This is the chest of a waiter robot: the front half of a smooth, painted body shell that guests see from a metre away. 300 a year.

Heights are from the waist joint, and the body's axis is the centre.

- Rear edge: meets the back shell in the upright plane through the axis.
- Waist: continues the skirt, about 244 mm wide and 97 mm deep in front. It laps a ring inside that reaches 16 mm up, with M4 inserts 55 mm left and right at height 8 mm.
- Shoulders: axis at 274 mm. Steel discs of 69 mm diameter lie from 168 to 178 mm from the centre; wider arm plates start at 178 mm. Don't touch either, even with 2 mm of scatter.
- Neck: 84 mm outside diameter up to 414 mm, bonded to a 77.8 mm ring inside.
- A tray passes in front: below 50 mm, stay within 130 mm of the axis.
- It carries no load but its own weight and a 50 N push, and is wiped daily.

A large, smooth skin at 300 a year suits vacuum forming: one form and no injection tool. I use ABS, which forms, bonds and paints well, with a 3 mm wall.

The split lies where the body is widest, and the section leans in by 2°, so the shell lifts straight off its form. Neck and shoulder openings are half-cylinders centred on the same plane, so they don't lock either.

The shoulder stubs are 80 mm outside and 74 mm inside. That leaves 2.5 mm round the steel discs, and the stubs end 5 mm short of the arm plates. The shell therefore rests on the waist and never on the frame.

The chest swells to about 124 mm deep, well above the tray. At the waist two 4.5 mm holes take M4 screws into the ring; the tray hides them.

CAD program (CadQuery, mm):

```python
"""Torso front. z is the height above the floor, with the waist joint at z = 800; the robot faces -y, and its left is +x. The dress is the skin that skirt and torso share."""

import math
import cadquery as cq

SIDES = (1, -1)  # left, right
CLEAR = {3: 3.4, 4: 4.5, 5: 5.5, 6: 6.6, 8: 9}  # clearance holes, ISO 273
T_PLATE = 9.53
SHOULDER_Z = 1074
LIMB_X = 200
TUBE_D = 25
SHOULDER_PLATE_X = LIMB_X - TUBE_D / 2 - T_PLATE
WALL = 3
SEAM = 0.08
DRAFT = 2
DRESS_ROWS = [  # height, half width, depth in front, depth behind, fullness
    (250, 213, 176, 176, 4), (370, 207, 171, 171, 3.9), (510, 192, 158, 158, 3.7), (625, 170, 138, 138, 3.5), (695, 149, 119, 119, 3.3),
    (755, 129, 103, 103, 3.2), (803, 122, 97, 97, 3.1), (850, 125, 101, 100, 3.1), (925, 137, 116, 103, 3), (1000, 153, 124, 104, 2.9),
    (1070, 164, 115, 102, 2.8), (1115, 163, 99, 92, 2.7), (1146, 144, 80, 77, 2.5), (1166, 104, 62, 62, 2.3), (1180, 64, 46, 46, 2.1), (1188, 32, 30, 30, 2),
]
WAIST_Z = 800
WAIST_SCREW_X, WAIST_SCREW_Z = 55, 808
SIDE_FLOAT = 5  # from each shoulder stub's end to the arm plate
STUB_D, STUB_X = 80, SHOULDER_PLATE_X - SIDE_FLOAT
NECK_D = 84
TORSO_TOP = 1214
NECK_Z = 1217


def fair(rows, along):
    """A natural cubic spline through rows: the row at any share 0..1 of the run. along: the columns that the run is measured in."""
    steps = [math.dist([a[k] for k in along], [b[k] for k in along]) for a, b in zip(rows, rows[1:])]
    bends = []
    for column in zip(*rows):
        lead, rest = [0], [0]
        for k in range(1, len(steps)):
            pivot = 2 * (steps[k - 1] + steps[k]) - steps[k - 1] * lead[-1]
            kink = (column[k + 1] - column[k]) / steps[k] - (column[k] - column[k - 1]) / steps[k - 1]
            lead.append(steps[k] / pivot)
            rest.append((6 * kink - steps[k - 1] * rest[-1]) / pivot)
        bend = [0]
        for p, q in zip(lead[::-1], rest[::-1]):
            bend = [q - p * bend[0]] + bend
        bends.append(bend)

    def row(share):
        run, k = share * sum(steps), 0
        while k < len(steps) - 1 and run > steps[k]:
            run, k = run - steps[k], k + 1
        t = run / steps[k]
        return [a * (1 - t) + b * t + (((1 - t) ** 3 - 1 + t) * m[k] + (t**3 - t) * m[k + 1]) * steps[k] ** 2 / 6 for a, b, m in zip(rows[k], rows[k + 1], bends)]
    return row


def solve(rising, value, low=0.0, high=1.0):
    """Where a rising function takes a value."""
    for _ in range(40):
        middle = (low + high) / 2
        low, high = (middle, high) if rising(middle) < value else (low, middle)
    return middle


def oval(angle, fullness):
    """A point of the unit superellipse: 2 is a circle, 4 a rounded square."""
    c, s = math.cos(math.radians(angle)), math.sin(math.radians(angle))
    r = (abs(c) ** fullness + abs(s) ** fullness) ** (-1 / fullness)
    return c * r, s * r


def half_oval(angle, half_width, depth, fullness):
    """Across and out from the seam, on a half section that leans in by DRAFT. Below 0 and above 180 degrees it runs on straight."""
    beyond = max(-angle, angle - 180, 0)
    u, v = oval(min(max(angle, 0), 180), fullness)
    out = depth * (v - math.radians(beyond))
    return u * (half_width - math.tan(math.radians(DRAFT)) * out), out


DRESS_ROW = fair(DRESS_ROWS, (0, 1))


def dress_point(share, angle):
    z, half_width, front, _, fullness = DRESS_ROW(share)
    across, out = half_oval(angle, half_width, front, fullness)
    return cq.Vector(-across, -out, z)


def on_skin(point, share, angle, inset=0.0):
    """A point of a skin, moved inward by inset, and the outward normal there."""
    normal = (point(share, angle + 0.05) - point(share, angle - 0.05)).cross(point(share + 1e-4, angle) - point(share - 1e-4, angle)).normalized()
    return point(share, angle) - normal * inset, normal


def skin(point, shares, inset=0.0):
    """A solid lofted through sections of a skin, inset from it: a half that runs on past its seam."""
    angles = [7.5 * k for k in range(-2, 27)]
    sections = []
    for share in shares:
        points = [on_skin(point, share, a, inset)[0] for a in angles]
        if share in (shares[0], shares[-1]):  # the end sections are flat
            way = (point(share, 90) - point(share, 0)).cross(point(share, 180) - point(share, 0)).normalized()
            level = sum(p.dot(way) for p in points) / len(points)
            points = [p + way * (level - p.dot(way)) for p in points]
        curve = cq.Edge.makeSpline(points, parameters=[float(k) for k in range(len(points))])
        sections.append(cq.Wire.assembleEdges([curve, cq.Edge.makeLine(points[-1], points[0])]))
    return cq.Solid.makeLoft(sections)


def spread(first, last, count):
    return [first + (last - first) * k / (count - 1) for k in range(count)]


def dress_share(z):
    return solve(lambda share: DRESS_ROW(share)[0], z)


def dress(low, high, inset=0.0):
    """The front half of the dress between two heights."""
    return skin(dress_point, spread(dress_share(low), dress_share(high), 30), inset)


def on_dress(x, z):
    """A plane on the dress, with its normal pointing outward."""
    share = dress_share(z)
    at, way = on_skin(dress_point, share, solve(lambda angle: dress_point(share, angle).x, x, 0, 180))
    return cq.Plane(at, None, way)


WAIST_SCREWS = [on_dress(s * WAIST_SCREW_X, WAIST_SCREW_Z) for s in SIDES]


def torso_form(inset):
    neck = (
        cq.Workplane(cq.Plane((0, 0, SHOULDER_Z), (0, 1, 0), (0, 0, 1)))
        .circle(NECK_D / 2 - inset)
        .extrude(NECK_Z + 20 - SHOULDER_Z)
    )
    stubs = (  # the shoulder stubs
        cq.Workplane("YZ", origin=(-STUB_X - 20, 0, SHOULDER_Z))
        .circle(STUB_D / 2 - inset)
        .extrude(2 * STUB_X + 40)
    )
    return cq.Workplane(obj=dress(WAIST_Z - 20, DRESS_ROWS[-1][0], inset)).union(neck).union(stubs)


block = cq.Workplane("XY", origin=(0, -999, WAIST_Z + SEAM)).box(
    2 * STUB_X, 999 - SEAM, TORSO_TOP - WAIST_Z - SEAM, centered=(True, False, False)
)
half = torso_form(0).intersect(block).cut(torso_form(WALL))

for place in WAIST_SCREWS:  # at the waist, behind the tray
    half = half.cut(cq.Workplane(place).workplane(offset=-2 * WALL).circle(CLEAR[4] / 2).extrude(4 * WALL))

result = half
```
